Five cables of 11, 10, 10, 6 and 5 mm must run through a hollow, L-shaped welded arm that rolls endlessly. They may not shift or chafe.

Measure ahead of the column's front and down from the roll axis, in the arm's middle plane. The cables come down the upright 125 mm ahead. At 176 to 186 mm down they pass a rib with a 56 mm hole. Below it the upright's front, a leaning 15 mm plate, goes on down across their way, 184 to 214 mm ahead; its opening is 150 mm wide and reaches from 240 to 347 mm down. They then turn forward and run 320 mm down, through a web at 634 to 640 mm and another at 1,080 to 1,086 mm ahead. The webs' holes are cut to suit your part, and it is fixed there. The beam's floor is 389 mm down.

A gland must grip the cables at each end; the upper one has to sit above the rib. The thickest cable wants a bend of at least 80 mm radius. Yearly need: 40.

A single bent steel tube guides the cables and needs no clips inside the closed beam. It is 40 mm in diameter with a 2 mm wall, in S235, so it can be welded to the webs. The five cables fill about 29 % of its 36 mm bore, so they can be pulled in after welding.

The one bend has a radius of 100 mm on the centre line, nine times the thickest cable and 2.5 times the tube, which a mandrel bender makes without wrinkles. It clears the lower edge of the opening in the upright's front by 7 mm.

The tube starts 140 mm down, above the rib, and passes the rib's hole with 8 mm of play all round. It ends 1,108 mm ahead, 22 mm past the second web. Both ends carry M40 x 1.5 over 14 mm for the glands, so 8 mm stays between thread and web for the weld. A square edge at the bore's two mouths can cut the cables as they are pulled in, so each has a smooth chamfer of 0.5 mm, made before the tube is welded in. It leaves 0.6 mm of wall under the thread's root at the tube's ends.

The model, in CadQuery:

```python
"""Conduit. Takes the five cables down the upright and along the beam. x = 0 is the column's front, with -x ahead; z = 0 is the roll axis. It is welded into both webs, and a gland grips the cables at each end."""

import math

import cadquery as cq

ARM_T = 6
NOSE_TAIL = -1080
WEB_X = (-640, NOSE_TAIL - ARM_T)
CONDUIT_THREAD = (40, 1.5)
CONDUIT_WALL = 2
CONDUIT_R = 100
CONDUIT_X, CONDUIT_TOP, CONDUIT_Z, CONDUIT_END = -125, -140, -320, WEB_X[1] - 22  # down the upright, and along the beam past the second web
LEAD_IN = 0.5  # chamfer of the bore's mouths, over which the cables are pulled in

d = CONDUIT_THREAD[0]
path = (
    cq.Workplane("XZ")
    .moveTo(CONDUIT_X, CONDUIT_TOP)
    .lineTo(CONDUIT_X, CONDUIT_Z + CONDUIT_R)
    .tangentArcPoint((CONDUIT_X - CONDUIT_R, CONDUIT_Z), relative=False)
    .lineTo(CONDUIT_END, CONDUIT_Z)
)
result = (
    cq.Workplane("XY", origin=(CONDUIT_X, 0, CONDUIT_TOP))
    .circle(d / 2)
    .circle(d / 2 - CONDUIT_WALL)
    .sweep(path)
    .faces("%PLANE")
    .edges()
    .filter(lambda e: e.Length() < math.pi * (d - CONDUIT_WALL))
    .chamfer(LEAD_IN)
)
```
